Inside a robot's forearm a long shaft carries the drive of one wrist axis from the rear gears to the wrist. A second shaft, 15 mm thick, turns inside it.

Positions in mm from the rear face of the rear wheel:
- rear wheel, 0 to 24: 29.96 bore, 8 mm keyway;
- bearings 30 x 55 x 13 at 62 to 75 and 725 to 738; the rear one must locate the shaft endwise;
- lip seals for a 30 mm shaft at 79 to 86 and 716 to 723;
- front pinion, whose shoulder sits at 754: its spigot is 22.06 mm across and 32 long. Behind it, a bush 16 long and a seal 4 long, both for a 22 mm bore, steady the inner shaft.

Torque reaches 65 N m, speed 800 rpm. The shaft is pushed in from the front, rear end first, through both seals. Yearly need: 600.

Bearings and seals all ask for 30 mm, so the shaft can be one plain diameter from end to end. I saw it from ground 42CrMo4 tube, 754 mm long, and leave the outside as bought, but for its front 55 mm. The 18 mm bore clears the inner shaft by 1.5 mm all round.

At 65 N m the tube sees 14 MPa, or 17 at its front socket, and winds up by about half a degree. Between its bearings, 663 mm apart, it would whirl only near 9,600 rpm.

Shoulders would stop the shaft from passing the seals, so snap rings do the locating. Three grooves, 0.5 mm deep, stop the wheel and hold the rear bearing from both sides. A cone on the rear end opens the seal lips. One that came down to 29 mm would be about as large as a relaxed lip, and a seal for 30 mm wants 27.5 mm, so the cone is 1.25 mm deep. It is 3.5 mm long, and ends 0.5 mm short of the key seat. The front end gets the same cone. Tape laid in the key seat and the grooves, flush with the outside so that it passes the front bearing, keeps their edges off the lips on the way in.

The key seat is 3 mm deep, half the wall. At the front a 22 mm socket, reamed 55 mm deep, takes spigot, bush and seal, 52 mm in all. The spigot's 0.06 mm of shrink holds about 250 N m. It also swells the tube by about 0.03 mm under the front bearing, enough to take up the bearing's play. So once the pinion is in, I have the front 55 mm of the outside, all that lies over the socket, ground back to 30 mm across: the shaft slides in through that bearing, and a ridge behind it would jam.

The model, in CadQuery:

```python
"""Bend drive shaft. The rear face of the rear wheel lies at z = -120, and z runs toward the wrist."""

import cadquery as cq

START, END = -120, 634
D, BORE = 30, 18
FLOOR, WIDE = 29, 1.6  # groove for snap ring WR 30: diameter and width
BEND_GROOVES = [-96, -58 - WIDE, -45]
SHAFT_LEAD_IN = (1.25, 3.5)  # deep and long, for the seals' lips; it ends short of the key seat
PINION_SOCKET = (22, 55)  # once the pinion is shrunk in, the outside over the socket is ground back to 30
KEY_WIDTH, KEY_DEPTH, KEY_LENGTH, KEY_AT = 8, 3, 16, -108  # DIN 6885, on the +x side

# plain tube with a lead-in cone on each end
deep, long = SHAFT_LEAD_IN
shaft = (
    cq.Workplane("XZ")
    .polyline([
        (BORE / 2, START),
        (D / 2 - deep, START),
        (D / 2, START + long),
        (D / 2, END - long),
        (D / 2 - deep, END),
        (BORE / 2, END),
    ])
    .close()
    .revolve(360, (0, 0), (0, 1))
)

# circlip grooves
for z in BEND_GROOVES:
    shaft = shaft.cut(
        cq.Workplane("XY", origin=(0, 0, z)).circle(D / 2 + 1).circle(FLOOR / 2).extrude(WIDE)
    )

# key seat
shaft = shaft.cut(
    cq.Workplane("YZ", origin=(D / 2 - KEY_DEPTH, 0, KEY_AT))
    .slot2D(KEY_LENGTH, KEY_WIDTH, 90)
    .extrude(KEY_DEPTH + 1)
)

# reamed socket, with the point of the drilled hole under it
d, depth = PINION_SOCKET
core, drilled = d - 0.25, depth + 0.6
shaft = shaft.cut(
    cq.Workplane("XZ", origin=(0, 0, END))
    .polyline([
        (0, 0.5),
        (d / 2, 0.5),
        (d / 2, -drilled),
        (core / 2, -drilled),
        (0, -drilled - 0.3 * core),
    ])
    .close()
    .revolve(360, (0, 0), (0, 1))
)

result = shaft
```
